- Holds a cable where it passes through a robot's lower leg, so that it neither chafes nor slides.
- Hole: 15 mm, straight through aluminium, with more than 20 mm of length to sit in.
- Cable: a braided bundle 6 mm across, with a plug on each end that is wider than the cable.
- The leg shakes at every step; the cable doesn't turn in the hole.
- It should go in and come out by hand while both plugs stay on.
- Outdoors, dust, 0 to 35 °C, beside warm motors.
- 60 a year.

The plugs rule out a closed ring, so the bush is slit and opens round the cable. Friction alone then has to hold both.

It is cut 15.3 mm outside and 5.8 mm inside, with a slit of 0.6 mm. Its outer edge measures π × 15.3 − 0.6 = 47.5 mm and the hole's only 47.1. Pushed in, the slit closes and the rubber is still squeezed, onto the cable as well as against the hole.

With 8 mm of length it grips the bundle over more than its own diameter.

The shape is flat, so it is laser cut from 8 mm EPDM sheet, which stands weather and warmth. A rubber mould isn't worth making for 60 a year.

CAD program (CadQuery, mm):

```python
"""Shank bush. Rubber, slit to go round a lead, which it grips once it is pushed into its bore.."""

import cadquery as cq

BUSH_T = 8
ANKLE_DRIVES = (88, 165)
SHANK_WAY = (28, -sum(ANKLE_DRIVES) / 2, 15)
ANKLE_D = 6
outside = SHANK_WAY[2]
bundle = ANKLE_D

bush = (
    cq.Workplane("XY")
    .circle(outside / 2 + 0.15)
    .circle(bundle / 2 - 0.1)
    .extrude(BUSH_T)
    .cut(cq.Workplane("XY").box(outside, 0.6, BUSH_T, centered=(False, True, False)))
)

result = bush
```
